A technician closes and lifts an instrument's lid by this grip, which joins two steel lever arms. With y from the case's rear and z from the bench, lever down, the arms' inner faces are 175 mm apart, and a pair of 2.9 mm screws passes through each at (153, 198) and (173, 197), heads on the grip's side. The lid's top edge lies just behind, at y 135, and its front slopes down to (163.5, 165.5). Lid and grip share one top arc, 465 mm in radius with its peak at (110, 210.5). Fingers reach in from the front, above a console at z 158.5 where y is 213.5. The worst pull is 50 N at mid-width near y 211. One is fitted per instrument, 3,000 a year.

Fingers need room below and the top must continue the lid's curve, so the grip is a shallow shell, open underneath. It is moulded in flame-retardant PC-ABS with 2.5 mm walls. Its rim is at z 189, which leaves about 30 mm over the console.

The rear edge starts 1.2 mm ahead of the lid and slopes away with the lid's front. The front face leans back 17 degrees and bows forward by 3 mm at the middle.

With 50 N at mid-span the top skin alone would see 50 x 175 / 4 / 86 mm³ = 25 MPa. Three ribs, 1.3 mm thick, run from arm to arm and stiffen it, as does the front wall.

The flanks lie flat against the arms and carry the screw holes, 3.2 mm wide, made by side cores in the mould. The front screw on each side carries about 73 N, or 73 / (2.9 x 2.5) = 10 MPa on the hole's edge. The flanks have 0.7 degrees of draft.

The part in build123d (millimetres):

```python
"""Handle."""

import math
from build123d import *

WALL = 2.5
DRAFT = 0.7
CROWN_Y, CROWN_Z, CROWN_R = 110, 210.5, 465  # one top arc over lid and grip
COVER_TOP_Y = 135
NOSE_Y = 219
NOSE_R = 1275
GRIP_Z = 189
CAM_X = 87.5
LEVER_SCREWS = (153, 198), (173, 197)
CUT = Mode.SUBTRACT


def tan(angle):
    return math.tan(math.radians(angle))


def side(x=0):
    return Plane.YZ.offset(x)


def level(z):
    return Plane.XY.offset(z)


def crown(y):
    return y, CROWN_Z - CROWN_R + math.sqrt(CROWN_R**2 - (y - CROWN_Y) ** 2)


def patch(x0, x1, y0, y1, r=0):
    with BuildSketch() as sketch:
        with Locations(((x0 + x1) / 2, (y0 + y1) / 2)):
            Rectangle(abs(x1 - x0), abs(y1 - y0))
        if r:
            fillet(sketch.vertices(), r)
    return sketch.sketch


def pads(w, l, r=0, at=((0, 0),)):
    with BuildSketch() as sketch:
        with Locations(*at):
            add(patch(-w / 2, w / 2, -l / 2, l / 2, r))
    return sketch.sketch


def discs(d, at=((0, 0),)):
    with BuildSketch() as sketch:
        with Locations(*at):
            Circle(d / 2)
    return sketch.sketch


def outline(*points):
    with BuildSketch() as sketch:
        Polygon(*points, align=None)
    return sketch.sketch


def prism(sketch, plane, depth, angle=0, both=False):
    """The sketch extruded from the plane; with a draft angle it narrows as it goes."""
    solids = []
    for face in sketch.faces():
        with BuildPart() as part:
            extrude(face, abs(depth), dir=(0, 0, math.copysign(1, depth)), both=both)
            if angle:
                draft(part.faces().filter_by(Plane.XY, reverse=True), Plane.XY, angle * math.copysign(1, depth))
        solids.append(plane * part.part.solid())
    return Part(solids)


def across(sketch, half=200):
    return prism(sketch, side(), half, both=True)


def tapered(half, top, slope):
    """All between two side planes, +-half at the height top, that close in downward by slope degrees."""
    return prism(outline(*[(s * (half + dz * tan(slope)), top + dz) for s, dz in ((1, 50), (-1, 50), (-1, -90), (1, -90))]), Plane.XZ, 400, both=True)


def nose(inset):
    """All that lies behind the lever's bowed, sloping front."""
    with BuildPart() as part:
        with Locations(Location((0, NOSE_Y, GRIP_Z), (17, 0, 0)) * Pos(0, -math.sqrt(NOSE_R**2 - CAM_X**2))):
            Cylinder(NOSE_R - inset, 300)
    return part.part


def handle_body(inset):
    return across(discs(2 * (CROWN_R - inset), [(CROWN_Y, CROWN_Z - CROWN_R)]) & patch(100, 250, GRIP_Z - inset, 220), 130) & nose(inset)


y, z = crown(COVER_TOP_Y + 1.2)
with BuildPart() as part:
    add(handle_body(0) & tapered(CAM_X + 0.04, 202, DRAFT))
    ribs = prism(pads(200, 1.3, at=[(0, y) for y in (180, 192, 204)]), level(GRIP_Z + 0.5), 20, -DRAFT)
    add((handle_body(WALL) & tapered(CAM_X - WALL, 198, -DRAFT)) - ribs, mode=CUT)
    add(across(outline((90, 220), (y, 220), (y, z - 0.8), (y + 22, 180), (90, 180))), mode=CUT)
    add(across(discs(3.2, LEVER_SCREWS)), mode=CUT)

result = part.part
```
